In the elbow of a small robot arm, a fixed axle grows from the far side plate and stops against the inside of the near plate; this part has to tie the two together so that both carry the axle. Measured inward from the near plate's outer face, the plate has a Ø16.2 recess 1.9 mm deep, then a 90° countersink down to a Ø9 hole. The axle's end is at 7.2 mm and has a 6.2 mm square socket, 4 mm deep, with a 2 mm floor; behind the floor there is access for a 2 × 8 mm tapping screw from the far side. The outer face is on show and should stay flush. The joint carries up to about 60 N across its axis, and 200 arms a year are built.

Only the far side gives access to a screw, so I make a headed pin that the screw pulls inward. The Ø16 head has a 2 mm rim and a 45° cone that beds in the countersink. The cone centres the plate as it draws it onto the axle's end, and the head finishes flush.

A tapping screw would spin a round pin, so the shank is 6 mm square with R1 corners and engages the socket over 3.6 mm. It stops 0.4 mm short of the floor. Without that gap the pin would bottom before the plate was tight.

The screw's Ø1.7 hole is 6.3 mm deep for the 5.6 mm that enter. A slot, 11 × 2.6 mm and 3 mm deep, crosses the head and leaves 1.5 mm above the hole.

It is solid PLA, printed upright on its head, so that the cone comes out round.

The model, in CadQuery:

```python
"""Elbow pin. Draws the near plate onto the end of the elbow's axle, so that both plates carry it."""

import cadquery as cq

RUN = 0.3  # size of the chamfers, and added to the screw hole's depth
PILOT_D = 1.7
LONG_SCREW = 8
KEY = 6
KEY_R = 1
AXLE_WEB = 2
FRONT_Y = -14
ELBOW_PIN_D, ELBOW_PIN_RIM, ELBOW_NECK_D = 16, 2, 9  # a countersunk head
ELBOW_KEY_Y = -3.2
COIN_SLOT, COIN_DEPTH, COIN_ANGLE = (11, 2.6), 3, 101


def pin_shank(pin, head, end_y):
    """From the head's top to end_y: a square, which keeps the pin from turning while its screw is driven"""
    length = end_y - FRONT_Y
    shank = (
        cq.Workplane("XY", origin=(0, 0, head))
        .rect(KEY, KEY)
        .extrude(length - head)
        .edges("|Z")
        .fillet(KEY_R)
        .faces(">Z")
        .chamfer(RUN)
    )
    return (
        pin.union(shank)
        .faces(">Z")
        .workplane(origin=(0, 0, length))
        .hole(PILOT_D, LONG_SCREW - AXLE_WEB + RUN)
    )


cone = (ELBOW_PIN_D - ELBOW_NECK_D) / 2
pin = (
    cq.Workplane("XY")
    .circle(ELBOW_PIN_D / 2)
    .extrude(ELBOW_PIN_RIM + cone)
    .faces(">Z")
    .chamfer(cone)
    .faces("<Z")
    .chamfer(RUN)
)
pin = pin_shank(pin, ELBOW_PIN_RIM + cone, ELBOW_KEY_Y)
coin_slot = cq.Workplane("XY").slot2D(*COIN_SLOT, angle=-COIN_ANGLE).extrude(COIN_DEPTH)

result = pin.cut(coin_slot)
```
